- Holds a terminal box beside the wrist of a palletising robot.
- Datum: wrist tilt axis; x forward, z up. The part lies against the plane y = -128 mm.
- Wrist: a milled pad 60 x 36 mm centred at x = 280, z = -152, with two M6 threads at x = 265 and 295.
- Terminal box: 116 wide, 150 high, 72 deep, 0.42 kg, centred at x = 370, z = -68, on the part's face away from the wrist. Two M6 inserts in its back, 40 mm above and below centre.
- Worst load: a fitter leaning on the box's top edge with 200 N, square to the plane. The swing itself loads it far less.
- Hose water; wanted without paint.
- 1,000 a year.

The box's back lies parallel to the pad, one plate thickness further out, so a flat plate between them needs no bend. It is L-shaped: a foot over the pad, and a tower as wide as the box that ends level with its top at z = 7.

The 200 N at the top edge acts 166 mm above the foot's middle and twists it with 33 N m. The foot is 54 mm high, from z = -186 to -132. At 6 mm thickness the twist gives 3 x 33,200 / (54 x 36) = 51 MPa of shear. A push at the box's far corner, 118 mm beyond the pad, also bends the foot with 73 MPa. Together that is about 115 MPa, well below the yield of stainless 304.

Stainless steel needs no paint under the hose. The plate is laser cut, tumbled and passivated. All corners are rounded to 12 mm, since hands come near it when the box is wired. Four 6.6 mm holes take the M6 screws: two into the pad, two through the back into the box.

The model, in CadQuery:

```python
"""Upright. Carries the terminal box beside the wrist.

Drawn lying flat: x is the brief's x, y is the brief's z, and z runs from the pad's face (the brief's y = -128) out to the box.
"""

import cadquery as cq

WRIST_OUT = 280
CLEARANCE = {3: 3.4, 4: 4.5, 5: 5.5, 6: 6.6, 8: 9, 10: 11, 12: 13.5, 16: 17.5, 24: 26}
TERMINAL_BOX, TERMINAL_CENTRE = (116, 72, 150), (370, -68)  # x, z
UPRIGHT_THICK = 6
UPRIGHT_BOTTOM = -186
UPRIGHT_PAD = (60, 36, -152)
UPRIGHT_SCREWS = [(-15, 0), (15, 0)]
TERMINAL_SCREWS = (-40, 40)

(wide, _, high), (x, z), foot = TERMINAL_BOX, TERMINAL_CENTRE, UPRIGHT_PAD[2]
left = WRIST_OUT - UPRIGHT_PAD[0] / 2

result = (
    cq.Workplane("XY")
    .polyline([
        (left, UPRIGHT_BOTTOM),
        (x + wide / 2, UPRIGHT_BOTTOM),
        (x + wide / 2, z + high / 2),
        (x - wide / 2, z + high / 2),
        (x - wide / 2, foot + 20),
        (left, foot + 20),
    ])
    .close()
    .extrude(UPRIGHT_THICK)
    .edges("|Z")
    .fillet(12)
    .faces(">Z")
    .workplane(origin=(0, 0, 0))
    .pushPoints([(x, z + dz) for dz in TERMINAL_SCREWS] + [(WRIST_OUT + dx, foot) for dx, _ in UPRIGHT_SCREWS])
    .hole(CLEARANCE[6])
)
```
